Each front leg of a cargo drone is a hollow, streamlined aluminium strut. Its open lower end needs a closed foot with a level sole.

- Strut section: 60 mm long, 20 mm thick, 1.6 mm wall. The end is cut square to the strut.
- The strut leans 5° forward toward the foot.
- The middle of the strut's end stands 8 mm above the sole.
- A rubber pad of the same outline goes under the sole.
- Load: 235 N at rest, 700 N in a hard landing, with some drag fore and aft.
- Strut lengths and sections vary by a few tenths of a millimetre.
- Salt water must stay out of the strut.
- 60 a year.

A level sole under a leaning strut calls for a wedge. The shoe follows the strut's outline and is about 11 mm thick at the nose and 5 mm at the tail. The strut's whole edge stands on it: 700 N on roughly 200 mm² is 3.5 MPa, which resin bears easily.

A plug rises 16 mm into the strut to take drag and close the end. It is 0.3 mm smaller all round than the bore. That glue line takes up the variation of the extrusion and seals against water.

Printing in resin gives wedge, outline and plug in one piece. Milling the same shape would need a tilted second set-up. The outside is painted.

The model, in CadQuery:

```python
"""Leg shoe."""

import cadquery as cq

WIDE_BOND = 0.3
FAR = 3000
LEG_RAKE = 5
STRUT = (60, 20)
STRUT_WALL = 1.6
SHOE = 8
RAKE = cq.Plane(cq.Location((0, 0, 0), (1, 0, 0), -LEG_RAKE))


def streamline(chord, thickness, grow=0):
    """The section of a leg strut, long in y: a round nose, two flank arcs and a round tail."""
    nose, tail = 0.3 * thickness, 0.17 * thickness
    outline = (
        cq.Sketch()
        .arc((1.15 * nose, -chord / 2), (thickness / 2, -chord / 8), (tail, chord / 2))
        .segment((tail, chord / 2), (-tail, chord / 2))
        .arc((-tail, chord / 2), (-thickness / 2, -chord / 8), (-1.15 * nose, -chord / 2))
        .segment((-1.15 * nose, -chord / 2), (1.15 * nose, -chord / 2))
        .assemble()
        .vertices("<Y")
        .fillet(1.3 * nose)
        .reset()
        .vertices(">Y")
        .fillet(1.2 * tail)
        .reset()
    )
    if grow:
        outline = cq.Sketch().face(outline.wires().val().offset2D(grow)[0])
    return outline


shoe = cq.Workplane(RAKE).placeSketch(streamline(*STRUT)).extrude(-2 * SHOE)
plug = (
    cq.Workplane(RAKE)
    .placeSketch(streamline(*STRUT, -STRUT_WALL - WIDE_BOND))
    .extrude(2 * SHOE)
)
shoe = shoe.union(plug).intersect(
    cq.Workplane("XY", origin=(0, 0, -SHOE)).box(FAR, FAR, FAR, centered=(True, True, False))
)

result = shoe
```
